- A robot's leg stands in an open pit in its base. This wall closes the pit's rear, so that spills and scraps run down to drains and stay off the electrics.
- Datum: the ankle axis, which lies across the robot. Heights are above it, distances behind it.
- The leg is 85 mm in radius round the axis and leans back up to 60 degrees from upright. Keep 20 mm off it.
- Below: a foam strip 10 mm wide, its centre 79 mm behind and its top 93 mm below. The wall should sink 1.5 mm into it.
- Above: the underside of a steel top plate, 30 mm up, whose opening ends 273 mm behind. The wall is joined to it.
- Sides: two steel walls, 208 mm apart inside.
- Behind: a battery whose upper front edge lies 211 mm behind and 12 mm below. Don't touch it.
- No load but handling. 50 a year.

The wall has to pass between the leaning leg and the battery, so its slope is nearly settled: about 30 degrees above horizontal, parallel to the leg at its 60 degree limit. That keeps it about 25 mm off the leg and leaves just under 4 mm to the battery's edge. It is also steep enough for liquid to run down.

I cut it from 1.5 mm S235 and bend it twice. Sheet that thin folds easily and still welds to the plate and side walls without burning through. The lower bend leaves an upright foot about 13 mm high, so a straight edge presses squarely into the foam. The upper bend makes a 12 mm flange that lies flat under the top plate for welding. Both bends have a 2 mm inside radius.

It is 208 mm wide, to fit between the sides. Powder coating follows welding, so the seams are covered too.

The part in build123d (millimetres):

```python
"""Well rear. With its sides it walls the leg's pit off from the electrics, and leads what falls in to the drains.
The origin is midway between the sides, 73 behind the ankle axis and 230 below it; y points forward and z up."""

import math
from build123d import *

GAP_Z = 263
PLATE_T = 3
PIT = (208, -200, 218)  # the leg's opening in the top plate: width, rear and front
WELL_T, WELL_FOOT, WELL_ENDS = 1.5, 135.5, (-6, 165)  # the well under it, whose end walls stay 25 off the shank
WELL_HOLE = 24
WELL_HOLES = [(-20, 152), (20, 152)]
X, Y, Z = Vector(1, 0, 0), Vector(0, 1, 0), Vector(0, 0, 1)
CUT = Mode.SUBTRACT


def at_y(y, points):
    return [(p[0], y, p[1]) for p in points]


def outline(points):
    """A face through corners (u, v) or (u, v, radius)."""
    spots, arcs = [Vector(p[0], p[1]) for p in points], []
    for k, p in enumerate(points):
        here, r = spots[k], p[2] if len(p) > 2 else 0
        a, b = (spots[k - 1] - here).normalized(), (spots[(k + 1) % len(spots)] - here).normalized()
        half = math.acos(max(-1, min(1, a.dot(b)))) / 2
        arcs.append((here + a * (r / math.tan(half)), here + (a + b).normalized() * (r / math.sin(half) - r), here + b * (r / math.tan(half))) if r else (here,))
    edges = []
    for arc, after in zip(arcs, arcs[1:] + arcs[:1]):
        edges += [Edge.make_three_point_arc(*arc)] if len(arc) > 1 else []
        edges.append(Edge.make_line(arc[-1], after[0]))
    return Face(Wire(edges))


def shrunk(points, by, skip=0):
    """The corners of an anticlockwise outline, moved inward; skip leaves out the ends of an open line."""
    spots, out = [Vector(p[0], p[1]) for p in points], []
    for k, p in list(enumerate(points))[skip:len(points) - skip]:
        a, b = (spots[k] - spots[k - 1]).normalized(), (spots[(k + 1) % len(spots)] - spots[k]).normalized()
        moved = spots[k] + Z.cross(a + b) * (by / (1 + a.dot(b)))
        out.append((moved.X, moved.Y, max(p[2] - by * math.copysign(1, a.cross(b).Z), 1) if p[2] else 0))
    return out


def along_x(face, x0, x1, mode=Mode.ADD):
    """Extrudes a face drawn in (y, z)."""
    return extrude(Plane.YZ.offset(x0) * face, x1 - x0, dir=X, mode=mode)


def turned(profile, at=Plane.XY, mode=Mode.ADD):
    """Revolves corners (diameter, z) or (diameter, z, chamfer) about the plane's normal."""
    spots, points = [Vector(p[0] / 2, p[1]) for p in profile], []
    for k, p in enumerate(profile):
        ways = [(spots[j % len(spots)] - spots[k]).normalized() * p[2] for j in (k - 1, k + 1)] if len(p) > 2 and p[2] else [Vector()]
        points += [tuple(spots[k] + way)[:2] for way in ways]
    return revolve(at * (Plane.XZ * outline(points)), Axis(at.origin, at.z_dir), mode=mode)


def sunk(points, way, profile, mode=CUT):
    """One turned shape at each point, its z along way."""
    add([turned(profile, Plane(p, z_dir=way), Mode.PRIVATE) for p in points], mode=mode)


def drill(points, way, d, depth, mode=CUT):
    """Holes that begin at the points; way points out of them."""
    sunk(points, way, [(0, 0), (d, 0), (d, -depth), (0, -depth)], mode)


def strip(path, t, r):
    """The section of bent sheet: its middle line runs through path, with inside radius r."""
    ends = [Z.cross(Vector(*b) - Vector(*a)).normalized() for a, b in (path[:2], path[-2:])]
    sides = []
    for s in (1, -1):
        moved = shrunk([(*p[:2], r + t / 2) for p in path], s * t / 2, 1)
        first, last = (tuple(Vector(*p) + n * (s * t / 2))[:2] for p, n in zip((path[0], path[-1]), ends))
        sides.append([first, *moved, last][::s])
    return outline(sides[0] + sides[1])


WELL_TOP = GAP_Z - PLATE_T - WELL_T / 2
WELL_REAR = [(WELL_ENDS[0], WELL_FOOT), (WELL_ENDS[0], WELL_FOOT + 13), (PIT[1] - 1.5, WELL_TOP), (PIT[1] - 14, WELL_TOP)]
WELL_FRONT = [(WELL_ENDS[1], WELL_FOOT), (WELL_ENDS[1], WELL_FOOT + 35), (PIT[2] + 1, WELL_TOP), (PIT[2] + 14, WELL_TOP)]
front = False

with BuildPart() as part:
    along_x(strip(WELL_FRONT if front else WELL_REAR, WELL_T, 2), -PIT[0] / 2, PIT[0] / 2)
    if front:
        drill(at_y(WELL_ENDS[1] + WELL_T, WELL_HOLES), Y, WELL_HOLE, 2 * WELL_T)

result = part.part
```
